I need the blade that ends the swing of a palletizer's column. It is welded under a flat steel arm that turns with the column. Take heights down from the arm's underside and radii from the turning axis.

An elastomer buffer waits at each end of the swing and, at full stroke, lies square against one flank of the blade or the other. Its axis is at radius 255, 61 mm down, its nose is 50 mm across, and it pushes with up to 62.5 kN. Just before that, the blade's lower end must cover an inductive sensor that looks up from 101 mm down at radius 270; it sees steel within 4 mm.

Screw heads under the arm reach out to radius 174, and the arm itself ends at 285. It's dusty in there. 100 a year.

The blow bends the blade like a short cantilever: 62.5 kN x 61 mm = 3.8 kNm at the weld. A plain block does the job, sawn from S355 flat bar.

It is 100 mm wide radially and 35 thick. The root stress is 3.8 kNm/(100 x 35²/6) = 187 MPa, about half of yield. At 25 mm thick it would be 366 MPa, past yield.

The width runs from radius 185 to 285. That clears the screw heads by 11 mm and still backs the whole buffer nose, which ends at 280. The height is 99 mm, so the lower end passes the sensor with a 2 mm gap, half its range. Both flanks are flat and alike, since either may take the hit. Nothing needs milling.

The part in CadQuery (millimetres):

```python
"""Stop blade. z = 0 is its lower end, 99 mm under the arm, and x = 0 its inner edge, at radius 185.

PEDESTAL_TOP, RING_Z, STOP_ARM_Z (the arm's underside) and BLADE_Z are heights above the floor.
"""

import cadquery as cq

PEDESTAL_TOP = 434
SEAT_DEPTH = 2
RING_STEP = 12
RING_Z = PEDESTAL_TOP - SEAT_DEPTH
STOP_PIN_L = 40
STOP_ARM_T = 25
STOP_ARM_Z = RING_Z + RING_STEP - STOP_PIN_L - STOP_ARM_T
BLADE_T = 35
BLADE_R = (185, 285)
BLADE_Z = 280


result = cq.Workplane("XY").box(
    BLADE_R[1] - BLADE_R[0], BLADE_T, STOP_ARM_Z - BLADE_Z, centered=(False, True, False)
)
```
